- On a knee brace's thigh cuff, a white cover shell has a raised side panel. This part holds the panel down on the frame beneath, and it should look like a latch.
- Datum: the axis of a 7 mm stem that passes through the shell to the frame, with z = 0 on the shell's flat seat and y up the thigh.
- The stem belongs to an oval knob, 10 mm across and 12 mm along y. Its underside sits 1.0 mm above the seat, and it stands 3.6 mm tall. A screw from the leg side pulls the stem onto the frame, so the knob traps this part without crushing it.
- Knob and part must stay in line with each other.
- The shell's seat will be made to the part's outline.
- Loads: knocks and handling only; no strap pulls on it. Sweat, rain, clothing brushing past.
- Yearly need: 1,500.

Since the knob leaves exactly 1.0 mm over the seat, the part is a tongue 1 mm thick there. It is 14 mm wide and runs from 12 mm below the stem to 17 mm above it, so it presses on the panel well beyond the knob. A 7.5 mm hole clears the stem by 0.25 mm all round.

The upper end steps up by 1.6 mm, which gives the look of a latch and stiffens that end. The step starts 3.5 mm above the stem's axis, inside the knob's oval. An oval notch with 0.25 mm of play is therefore cut into it, and the knob's end sits in this notch. The notch alone does not keep the two in line. Its outer corners lie 5.76 mm from the stem's axis and the knob's long end reaches 6 mm, so they catch it by only 0.24 mm, and the 0.25 mm of play round the stem lets it slip past. Even when centred, the part would turn about 15° before it touched the knob. The knob's designer is therefore asked for a key at the knob's upper end, 3 mm wide, 1.4 mm high from its underside and reaching to y = 9 mm. The step has a slot for it, 3.2 mm wide, from the notch to y = 9.25 mm and down to z = 1 mm. The free turn is then (0.1 + 0.25) / 9 = 0.039 rad, about 2°. Without the key the two do not stay in line, so the knob must have it before the part is made.

PA6 is tough enough for a thin tongue that gets knocked. Every feature opens straight up or down, so a plain two-part mould without slides makes it. The step's top edges are rounded by 0.8 mm so that cloth slides over them.

The part in build123d (millimetres):

```python
"""Thigh clip. A stepped latch, which holds the shell's side panel down on the frame. The knob sits in a notch of its step, and the knob's key, in a slot there, keeps it from turning."""

from build123d import *

PLAY = 0.25  # round what sits in a moulded piece
CLIP_W = 14
CLIP_ENDS = (-12, 17)
CLIP_T = 1
CLIP_STEP_AT = 3.5
CLIP_STEP_H = 1.6
KNOB_SIZE = (10, 12)
KNOB_STEM_D = 7
KEY_W = 3  # the key at the knob's upper end
KEY_END = 9  # from the stem's axis
KEY_PLAY = 0.1  # on each side of the key, closer than PLAY to keep the free turn small


def clip_outline(start=CLIP_ENDS[0]):
    with BuildSketch() as outline:
        with Locations((0, (start + CLIP_ENDS[1]) / 2)):
            RectangleRounded(CLIP_W, CLIP_ENDS[1] - start, CLIP_W / 2 - 0.5)
    return outline.sketch


tongue, step = clip_outline(), clip_outline(CLIP_STEP_AT)
with BuildPart() as part:
    extrude(step, CLIP_T + CLIP_STEP_H)
    fillet(part.edges().group_by(Axis.Z)[-1], CLIP_STEP_H / 2)
    with BuildSketch(Plane.XY.offset(CLIP_T)):
        Ellipse(KNOB_SIZE[0] / 2 + PLAY, KNOB_SIZE[1] / 2 + PLAY)
        Rectangle(KEY_W + 2 * KEY_PLAY, KEY_END + PLAY, align=(Align.CENTER, Align.MIN))  # the key's slot
    extrude(amount=CLIP_STEP_H, mode=Mode.SUBTRACT)
    extrude(tongue, CLIP_T)
    Hole(KNOB_STEM_D / 2 + PLAY)

result = part.part
```
